Inside the hollow base of a palletizing robot, a mast carries the lifting column. It needs a solid footing at floor level. Positions are from the column's axis: x sideways, y to the rear.

- The mast's foot is 20 mm thick and covers x ±186, y −335 to +115 mm. It is held by eight M10 × 30 screws from above, at (±140, −305), (±140, −205), (±55, −305) and (±55, +90).
- The base's steel side walls have their inner faces at x = ±371 mm and stand on the same floor. The footing must pass the load into them.
- Fork tubes cross the base in front of y = −395 and behind y = +245 mm.
- The robot's peak moment is 1,500 N·m in any direction, at most 2.3 kN of pull on one screw.
- Nothing may stand out below the floor line. There is no access from underneath.
- 300 a year.

With no access from below, the screws need threads in the plate itself. An M10 × 30 screw through the 20 mm foot leaves 10 mm. In a 12 mm plate its tip stops 2 mm above the floor, with more than six turns engaged for a pull of 2.3 kN.

The plate is S235, which welds to the side walls. It spans the full 742 mm between them, so the welds at both sides carry the mast's moment. From front to rear it measures 520 mm, which leaves 30 mm in front of the mast's foot and 40 mm behind it, and stays clear of both fork tubes.

The outline is laser cut. The eight holes are drilled and tapped in a jig, because they set where the mast stands. The plate is flat. Where the moment pushes, the floor carries it; where it pulls, the plate bends upward between its side welds. Tipped forward over the front edge of the mast's foot, the two rear screws lift with 1,500 / 0.425 = 3.5 kN, which puts 0.56 kN·m on the 742 mm span. Even a strip 130 mm wide would bear that at 179 MPa, under the 235 MPa of S235, so the plate is strong enough without bends or ribs.

The model, in build123d:

```python
"""Plinth floor. The column's axis is at x = 0, y = 535 here, and z = 0 is the floor line."""

from types import SimpleNamespace as Sizes
from build123d import *

PITCH = {3: 0.5, 4: 0.7, 5: 0.8, 6: 1, 8: 1.25, 10: 1.5, 12: 1.75, 16: 2}
GROUND = 0.5  # comes off a welded plate's face
PLINTH = Sizes(half=375, front=-242, rear=1203, h=150, t=4, floor=12, floor_y=(170, 690), opening=(190, 190, 656), forks=(60, 860), fork=(160, 80, 4), fork_z=85, sensor=(600, 128))
MAST = Sizes(half=165, t=15 - GROUND, top=944, foot=(186, 200, 650, 20), gusset=(100, 6, 165, 45), bolts=[(140, 230), (140, 330), (55, 230), (55, 625)], sensors=(70, 910), window=(-47, 168, 96, 82))
X = Vector(1, 0, 0)
Z = Vector(0, 0, 1)
SIDES = (-1, 1)


def frame(at, z, x=None):
    return Plane(Vector(at), x_dir=x, z_dir=z).location


def outline(points, plane=Plane.XY):
    """A sketch through corners (u, v), (u, v, radius) or (u, v, -chamfer)."""
    with BuildSketch() as sketch:
        area = sum(p[0] * q[1] - q[0] * p[1] for p, q in zip(points, points[1:] + points[:1]))
        Polygon(*[p[:2] for p in (points if area > 0 else points[::-1])], align=None)
        for u, v, size in (p for p in points if len(p) > 2 and p[2]):
            corner = sketch.vertices().sort_by_distance((u, v, 0))[0]
            fillet(corner, size) if size > 0 else chamfer(corner, -size)
    return plane * sketch.sketch


def section(points):
    """The half section of a round piece, through corners (diameter, z)."""
    return outline([(p[0] / 2, *p[1:]) for p in points], Plane.XZ)


def rectangle(u0, u1, v0, v1, corner=0, plane=Plane.XY):
    return outline([(u0, v0, corner), (u1, v0, corner), (u1, v1, corner), (u0, v1, corner)], plane)


def on_face(points, z, up=1):
    """Places on a face that looks up or down."""
    return [frame((x, y, z), Z * up, X) for x, y in points]


def tapped(places, d, thread, through=False, pitch=None):
    pitch = pitch or PITCH[d]
    return Sizes(places=places, d=d, depth=thread if through else thread + 2 * pitch, thread=thread, pitch=pitch, bore=None, sink=0, ream=False, through=through)


def drill(*patterns):
    for h in patterns:
        lead, end = 1 if h.sink else 0.1, h.thread or h.depth
        top = [(h.bore[0], lead), (h.bore[0], -h.bore[1]), (h.d, -h.bore[1])] if h.bore else [(h.sink + 2 * lead, lead), (h.d, (h.d - h.sink) / 2)] if h.sink else [(h.d, lead)]
        core = [(h.d - h.pitch, -end), (h.d - h.pitch, -h.depth)] if h.depth > end else []
        tool = Solid.revolve(section([(0, lead), *top, (h.d, -end), *core, (0, -h.depth)]).face(), 360, Axis.Z)
        with Locations(*h.places):
            add(tool, mode=Mode.SUBTRACT)


def plate(sketch, t, patterns=(), windows=()):
    with BuildPart() as piece:
        extrude(sketch, t)
        for window in windows:
            extrude(window, t, mode=Mode.SUBTRACT)
        drill(*patterns)
    return piece.part


MAST_BOLTS = [(s * x, y) for s in SIDES for x, y in MAST.bolts]


def plinth_floor_holes():
    return [tapped(on_face(MAST_BOLTS, PLINTH.floor), 10, PLINTH.floor, True)]


p = PLINTH

result = plate(rectangle(p.t - p.half, p.half - p.t, *p.floor_y, 3), p.floor, plinth_floor_holes())
```
